- Keeps a switch box's cover shut while the switch is ON. It hangs under the cover and catches below a fixed keeper.
- Datum: pawl pivot, with z = 0 at the washer face above it; positions at OFF.
- Keeper: underside at z = 1.2, edge at y = -3, from x = 15.5 to 39.5. The pawl must clear it at OFF.
- A fork's tail holds the pawl at OFF, with its face at x = 7 from y = 17 upwards. It moves off towards +x, and the pawl follows clockwise.
- A spring of 6 mm bore pushes towards +x along y = 14, with 3.5 N at OFF. Its seat's edge, at y = 7 from x = -37 to -25, must stop the pawl after 20°.
- An electrician's release screw turns the pawl. Its tail is 7.9 mm, with flats 5.9 mm apart.
- The cover must also shut at ON.
- A 200 N outward tug on the lever puts 280 N on the nose (200 x 379 / 275 mm from the hinge).
- 1,500 a year.

One flat lever does the catching, the following and the releasing, so the pawl is laser cut from 3 mm plate with a single bend.

The nose reaches 34 mm from the pivot. After 20° it lies 34 x sin 20° - 3 = 8.6 mm under the keeper. Beyond the hub its arm is 15 x 3 mm. With 280 N acting 19 mm further out, it bends at about 240 MPa. Mild S235 would be at its yield point, so it is S355.

The nose's end is bent down 18 mm and cut to a slope. If the cover is closed at ON, the narrow tip passes the keeper's edge. The slope then pushes the pawl aside until it can spring back underneath.

The eye is 8 mm with flats 6 mm apart, so the release screw turns the pawl positively. A 4 mm wide spur enters the spring. The heel is set at 20° to the body, so it meets the seat's edge squarely at the end of the swing.

CAD program (build123d, mm):

```python
"""Pawl, at OFF. The origin is on the pivot, at the plate's underside: the brief's z = 0 is z = 3 here."""

from build123d import *

PLATE = 3
STRIP = 1.2
TAIL_D = 8
TAIL_AF = 6
PAWL_NOSE = 28
PAWL_SWING = 20  # puts the nose 8.6 under the keeper
LATCH_W = 14
SPUR_ARM = 14
SPUR_W = 4
HEEL_L = 34
CUT = Mode.SUBTRACT


def outline(*corners):
    """A polygon of (x, y) and rounded (x, y, radius) corners."""
    with BuildSketch() as s:
        Polygon(*[c[:2] for c in corners], align=None)
        for x, y, r in (c for c in corners if len(c) == 3):
            fillet(s.vertices().sort_by_distance((x, y, 0))[0], r)
    return s.sketch


def bent(t, *points, r=0):
    """The section of bent sheet about its middle line."""
    r = r or (2 * t if t <= STRIP else t)
    ways = [(Vector(b) - Vector(a)).normalized() for a, b in zip(points, points[1:])]
    sides = {1: [], -1: []}
    for point, a, b in zip(points, ways[:1] + ways, ways + ways[-1:]):
        mitre, turn = Vector(0, 0, 1).cross(a + b) * (t / 2 / (1 + a.dot(b))), a.cross(b).Z
        for side, corners in sides.items():
            x, y, _ = Vector(point) + mitre * side
            corners.append((x, y, r if turn * side > 0 else r + t) if abs(turn) > 1e-6 else (x, y))
    return outline(*sides[-1], *sides[1][::-1])


w, nose_w, ramp = LATCH_W / 2, 15, 18
x = PAWL_NOSE + 1.5 * PLATE
with BuildSketch() as eye:
    Circle(TAIL_D / 2)
    Rectangle(2 * TAIL_D, TAIL_AF, mode=Mode.INTERSECT)
with BuildPart() as p:
    with BuildSketch(Plane.XZ):
        add(bent(PLATE, (w, PLATE / 2), (x, PLATE / 2), (x, -ramp)))
    extrude(amount=-nose_w)
    with BuildSketch(Plane.YZ.offset(x)):
        add(outline((0, -PLATE - 0.5), (0, -ramp), (nose_w - 4, -ramp)))
    extrude(amount=PLATE, both=True, mode=CUT)
    with BuildSketch():
        add(outline((-w, 0), (w, 0), (w, 31, 6), (-w, 31, 6)))
        Circle(9)
        with Locations(Rot(Z=PAWL_SWING)):
            Rectangle(HEEL_L, SPUR_ARM - w, align=(Align.MAX, Align.MIN))
        with Locations((-w, SPUR_ARM)):
            Rectangle(8, SPUR_W)
        add(eye.sketch, mode=CUT)
    extrude(amount=PLATE)

result = p.part
```
